Four identical flaps act as the intake and delivery valves of a small two-cylinder air compressor, which makes 80,000 a year.

- Each closes a 10 mm port in a flat, ground plate.
- Two M3 screws hold it, 6.4 mm apart, on a line 24 mm from the port's centre.
- The delivery flap bends from 7 mm beyond that line, until a stop halts it at 2.1 mm lift over the port.
- The intake flap must lie wholly inside a 65 mm cylinder bore. From the bore's axis, its port is at (11, -19.5) mm and its screws are centred at (-13, -19.5) mm.
- When shut it bears 8.6 bar across the port. It opens and shuts up to 1,750 times a minute, in hot, moist air.

The flap must be light and springy, and must not rust, so it is stamped from stainless spring steel 301 strip and tumbled to take off the burr, where a fatigue crack would start.

Thickness is a compromise. At 0.25 mm, the disc over the port sees about 1.24 x 0.86 x 5² / 0.25² = 430 MPa when shut. Bent 2.1 mm over its free 17 mm, it sees about 530 MPa at the root. A thicker strip would lower the first figure and raise the second.

The tip is a half circle 14 mm across, which gives a 2 mm sealing land round the port. The sides run straight back at the same width. The heel ends 4.5 mm behind the screws, which keeps it inside the bore, and has 3 mm corners. Two 3.2 mm holes side by side stop the flap from swinging off its port.

CAD program (CadQuery, mm):

```python
"""Reed. The origin is midway between the two screws, not on the bore's axis; x runs toward the port."""

import cadquery as cq

REED_T = 0.25
REED_W = 14
REED_L = 24
REED_HEEL = 4.5
HEEL_R = 3
REED_HOLE, REED_SCREWS = 3.2, (-3.2, 3.2)  # two screws side by side keep a reed and its stop over the port

# A round tip over the port, and a square heel behind the screws.
r = REED_W / 2
reed = (
    cq.Workplane("XY")
    .moveTo(-REED_HEEL, -r)
    .lineTo(REED_L, -r)
    .threePointArc((REED_L + r, 0), (REED_L, r))
    .lineTo(-REED_HEEL, r)
    .close()
    .extrude(REED_T)
    .edges("|Z")
    .edges("<X")
    .fillet(HEEL_R)
)

reed = (
    reed.faces(">Z")
    .workplane(origin=(0, 0, REED_T))
    .pushPoints([(0, y) for y in REED_SCREWS])
    .hole(REED_HOLE)
)

result = reed
```
